Two short toothed belts in a robot's wrist each need one of these pulleys, so 600 a year.

- Belt: round teeth, 5 mm pitch, 15 mm wide. The pulley at its other end has 32 teeth and a flange on one side only. The ratio is 1:1.
- Shaft: 12.01 mm in diameter with a flat 1 mm deep, about 17 mm long. The joint must have no play, because it would show at the tool.
- On one of the two shafts the pulley stands against a ball bearing, our datum. Only its inner ring, 17 mm across, turns. The outer ring is flush with it. The neighbouring belt starts 19.5 mm from the datum.

Peak torque is 10.35 N m at up to 3,310 rpm. The belt room is dry and closed.

For 1:1 it has 32 teeth, with a pitch radius of 25.5 mm. The belt then pulls 10.35 / 0.0255 = 406 N at peak. I turn the body from C45 steel, mill the tooth gaps and broach the bore with its flat.

The bore is 11.99 mm and is pressed on 0.02 mm tight. A key or a sliding flat would need clearance, and that would become play at the tool.

The toothed part is 16 mm wide for the 15 mm belt. There is one flange, 56 mm across. The belt's other pulley has its flange on the opposite side, so together they keep the belt in place, and the open end lets it slip on. A boss 17 mm across and 0.5 mm high rests on the bearing's inner ring and keeps the flange off the outer one. The whole pulley is 17.5 mm long, 2 mm short of the neighbouring belt.

The part in build123d (millimetres):

```python
"""Wrist pulley."""

import functools
import math
from collections import namedtuple
from build123d import *

LEAD_IN = 0.5
GRIP = 0.005  # on the radius of a bearing's seats, and on both the shaft and the bore of a pressed hub
POINT = 0.5 / math.tan(math.radians(59))  # a drill's point, per mm of diameter
PULLEY_TEETH = 32
GROOVE_D, GROOVE_FLARE, TOOTH_TIP_R = 3.175, 6, 0.48  # ISO 13050 H5M
PULLEY_R, GROOVE_CIRCLE, RIM_R, RIM_T = 24.9, 24.3, 28, 1.5
WRIST_TEETH_W, FLAT = 16, 1
BELT_STEP = RIM_T + WRIST_TEETH_W  # the pulley's length, and the step from its belt to the neighbouring one
SHAFT_D = 12
HERE = Location()


def polar(r, degrees):
    return r * math.cos(math.radians(degrees)), r * math.sin(math.radians(degrees))


def outline(corners):
    """A face from corners (a, b); (a, b, radius) is rounded."""
    face = Face(Wire.make_polygon([c[:2] for c in corners]))
    for corner in corners:
        if len(corner) > 2 and corner[2]:
            face = face.fillet_2d(corner[2], [min(face.vertices(), key=lambda v: (Vector(v) - Vector(*corner[:2])).length)])
    return face if face.normal_at().Z > 0 else -face


def spun(corners, at=HERE, degrees=360):
    """The solid that the outline (radius, height) gives about the z of a place."""
    return at * Solid.revolve(Plane.XZ.location * outline(corners), degrees, Axis.Z)


def rod(r, low, high, at=HERE, r_high=None):
    return spun([(0, low), (r, low), (r if r_high is None else r_high, high), (0, high)], at)


def prism(corners, low, high, at=HERE):
    return at * Solid.extrude(Pos(0, 0, low) * outline(corners), (0, 0, high - low))


Drilled = namedtuple("Drilled", "at d depth thread tapped pitch reamed", defaults=(0, 0, 0, False))
Spot = namedtuple("Spot", "at d top")  # a counterbore or spot face, from top down to the place
Ring = namedtuple("Ring", "at inner outer top mouth", defaults=(0,))  # milled between two radii; a lead-in at height mouth
Flat = namedtuple("Flat", "at corners top")  # milled inside an outline


def cutter(cut):
    if isinstance(cut, Drilled):
        mouth = [(cut.thread / 2, -cut.tapped), (cut.thread / 2, 2)] if cut.thread else [(cut.d / 2, 2)]
        core = [(cut.d / 2, -cut.depth)] * (cut.depth > cut.tapped) + [(cut.d / 2, -cut.tapped)] * bool(cut.thread)
        return spun([(0, 2), (0, -cut.depth - POINT * cut.d), *core, *mouth], cut.at)
    if isinstance(cut, Spot):
        return rod(cut.d / 2, 0, cut.top, cut.at)
    if isinstance(cut, Flat):
        return prism(cut.corners, 0, cut.top, cut.at)
    wall = [(cut.outer, cut.mouth - LEAD_IN), (cut.outer + 2 * LEAD_IN, cut.mouth + LEAD_IN), (cut.outer, cut.mouth + LEAD_IN)] if cut.mouth else []
    return spun([(cut.inner, 0), (cut.outer, 0), *wall, (cut.outer, cut.top), (cut.inner, cut.top)], cut.at)


def machined(blank, cuts, cores=()):
    with BuildPart() as piece:
        add(blank)
        for core in cores:
            add(core, mode=Mode.SUBTRACT)
        for kind in (Flat, Ring, Spot, Drilled):
            if tools := [cutter(cut) for cut in cuts if isinstance(cut, kind)]:
                add(tools, mode=Mode.SUBTRACT)
    return piece.part


def turned(profile):
    """A piece about z from its half section (radius, height); (radius, height, c) has a chamfer."""
    with BuildPart() as piece:
        with BuildSketch(Plane.XZ):
            add(outline(chamfered(profile)))
        revolve(axis=Axis.Z)
    return piece.part


def chamfered(profile):
    out = []
    for before, corner, after in zip(profile[-1:] + profile, profile, profile[1:] + profile[:1]):
        here = Vector(*corner[:2])
        out += [tuple(here + (Vector(*other[:2]) - here).normalized() * corner[2])[:2] for other in (before, after)] if len(corner) > 2 else [corner]
    return out


def flatted(d, low, high, flat=FLAT):
    """A round of diameter d along z with a flat toward +x."""
    with BuildPart() as piece:
        with BuildSketch(Plane.XY.offset(low)):
            Circle(d / 2)
            with Locations((d / 2 - flat, 0)):
                Rectangle(d, d, align=(Align.MIN, Align.CENTER), mode=Mode.SUBTRACT)
        extrude(amount=high - low)
    return piece.part


def tooth_path(off=0.0):
    """One flank of a pulley's tooth gap on +x, or the path that runs so far off it: the flank's two ends, the end of the tip's round, and that round's centre."""
    along, across = Vector(*polar(1, GROOVE_FLARE)), Vector(*polar(1, 90 + GROOVE_FLARE))
    foot = Vector(GROOVE_CIRCLE, 0) + across * (GROOVE_D / 2 + TOOTH_TIP_R)
    centre = foot + along * (math.sqrt((PULLEY_R - TOOTH_TIP_R) ** 2 - foot.dot(across) ** 2) - foot.dot(along))
    return foot - across * (TOOTH_TIP_R + off), centre - across * (TOOTH_TIP_R + off), centre.normalized() * (PULLEY_R + off), centre


@functools.cache
def toothed_outline():
    """A round-bottomed gap with flaring flanks, rounded tips and a short land, all round."""
    low, high, tip, centre = tooth_path()
    step, other = 360 / PULLEY_TEETH, lambda p: Vector(p.X, -p.Y)
    crest = centre + ((high + tip) / 2 - centre).normalized() * TOOTH_TIP_R
    edges = [Edge.make_three_point_arc(other(tip), other(crest), other(high)), Edge.make_line(other(high), other(low)), Edge.make_three_point_arc(other(low), (GROOVE_CIRCLE - GROOVE_D / 2, 0), low),
             Edge.make_line(low, high), Edge.make_three_point_arc(high, crest, tip), Edge.make_three_point_arc(tip, polar(PULLEY_R, step / 2), other(tip).rotate(Axis.Z, step))]
    return Face(Wire([edge.rotate(Axis.Z, k * step) for k in range(PULLEY_TEETH) for edge in edges]))


C = LEAD_IN
Pulley = namedtuple("Pulley", "profile grooves cuts flatted", defaults=((), None))
BLANK_R = PULLEY_R + 0.1
WRIST_PULLEY = Pulley([(4.95, 0), (8.5, 0), (8.5, 0.5), (RIM_R, 0.5), (RIM_R, RIM_T), (BLANK_R, RIM_T), (BLANK_R, BELT_STEP, C), (4.95, BELT_STEP)], (RIM_T, BELT_STEP), flatted=(0, BELT_STEP))


def pulley(spec, *cores):
    with BuildPart() as piece:
        add(turned(spec.profile))
        with BuildSketch(Plane.XY.offset(min(spec.grooves))):
            Circle(RIM_R + 1)
            add(toothed_outline(), mode=Mode.SUBTRACT)
        extrude(amount=abs(spec.grooves[1] - spec.grooves[0]), mode=Mode.SUBTRACT)
        if spec.flatted:
            add(flatted(SHAFT_D - 2 * GRIP, *spec.flatted), mode=Mode.SUBTRACT)
    return machined(piece.part, spec.cuts, cores)


@functools.cache
def make_wrist_pulley():
    return pulley(WRIST_PULLEY)


result = make_wrist_pulley()
```
